We need a see-through door over a syringe bay in a stainless instrument tower. Datum: the unit's centre line (x right), the tower's front face (y rearward) and the bench (z).

- **Window:** x = 82 to 174, z = 114 to 270.
- **Tower side:** x = 188, its upright front edge rounded to a 5 mm radius. Two hinges there have pins at x = 193.5, y = 18, z = 137 and 247. Their leaves lie against the outside of the door's side, at x = 193.8, with M2.5 threads at y = 10.5, z = 132, 142, 242, 252. They stop at 60°.
- **Valve knob:** 18 mm across, stands out through the door at x = 94, z = 204; a tube leaves it to the left.
- **Hose couplings:** on the tower's side at y = 17, z = 163 and 186. A finger must reach their latches from the front.
- **Handle with magnet:** glued on in front, x = 55 to 93, z = 165 to 185.

It is wiped with disinfectant and opened several times a day. 300 a year.

The hinges sit on the tower's side, so the door wraps round the corner: one clear PET sheet, laser-cut flat and bent hot over a form. PET is tough at the screw holes and needs no mould. At 4 mm it keeps its shape with hinges on one edge only.

- The front runs from x = 80 and z = 112 to 272, 2 mm past the window at left, top and bottom. It stands 0.3 mm off the tower, and the wing 1.8 mm off its side.
- A notch 24 mm high, open to the left and reaching x = 106, passes the knob with 3 mm above, below and at the right, and lets the tube leave. The door therefore opens without touching the liquid line.
- From z = 149 to 200 the corner and wing are cut away beyond x = 179, so a finger reaches both latches.
- Four 2.9 mm holes in the wing take the hinge screws.

CAD program (OpenSCAD, mm):

```openscad
// Door. Clear door over the pump window; it wraps round the tower's corner to its hinges.

$fn = 96;
eps = 0.01;

WIDTH = 376;
SIDE = WIDTH / 2;
TOWER = 88;  // the tower's front face
EDGE_R = 5;
WINDOW_R = 10;
CLEAR = 2.9;  // clearance hole for a 2.5 mm screw
OUTLET_Z = 204;
// thickness and gaps
DOOR_T = 4;
DOOR_GAP = 0.3;
WING_GAP = 1.8;
DOOR = [80, 112, 272];  // x0, z0, z1
DOOR_NOTCH = [106, 24];
HINGE_Y = 106;
HINGES = [137, 247];
HINGE_SCREW = [115, 5];
LEAF_SCREW_Y = 98.5;
WING_CUT = [179, 149, 210, 200];  // x0, z0, x1, z1: the wing is cut away round the corner, so that a finger reaches both latches

DOOR_FACE = TOWER - DOOR_GAP - DOOR_T;
DOOR_SIDE = SIDE + WING_GAP + DOOR_T;
BEND_R = EDGE_R + DOOR_GAP + DOOR_T;
WING_END = HINGE_Y - 3.5;

x0 = DOOR[0];
z0 = DOOR[1];
z1 = DOOR[2];

// A rounded rectangle; box is [a0, b0, a1, b1].
module window(box, radius) {
    translate([box[0] + radius, box[1] + radius])
        offset(r = radius)
            square([box[2] - box[0] - 2 * radius, box[3] - box[1] - 2 * radius]);
}

// Extrudes an outline drawn in x and z from y0 to y1.
module upright(y0, y1) {
    translate([0, y1, 0])
        rotate([90, 0, 0])
            linear_extrude(y1 - y0)
                children();
}

// The area behind the door's outer face, moved inwards by gap; over extends its open sides.
module behind(gap = 0, over = 0) {
    hull() {
        translate([DOOR_SIDE - BEND_R, DOOR_FACE + BEND_R])
            circle(BEND_R - gap);
        polygon([
            [x0 - 1 - over, DOOR_FACE + gap],
            [DOOR_SIDE - gap, WING_END + over],
            [x0 - 1 - over, WING_END + over]
        ]);
    }
}

// The section of the bent sheet.
module folded() {
    difference() {
        behind();
        behind(DOOR_T, 1);
    }
}

difference() {
    intersection() {
        translate([0, 0, z0 - 1])
            linear_extrude(z1 - z0 + 2)
                folded();
        upright(DOOR_FACE - 1, HINGE_Y)
            window([x0, z0, DOOR_SIDE + 20, z1], WINDOW_R + 2);
    }

    upright(DOOR_FACE - DOOR_T, DOOR_FACE + DOOR_T + eps)
        window([x0 - 20, OUTLET_Z - DOOR_NOTCH[1] / 2, DOOR_NOTCH[0], OUTLET_Z + DOOR_NOTCH[1] / 2], WINDOW_R);

    upright(DOOR_FACE - eps, HINGE_Y)
        window(WING_CUT, 4);

    for (z = HINGES, way = [-1, 1])
        translate([DOOR_SIDE - DOOR_T - eps, LEAF_SCREW_Y, z + way * HINGE_SCREW[1]])
            rotate([0, 90, 0])
                cylinder(d = CLEAR, h = DOOR_T + 2 * eps);
}
```
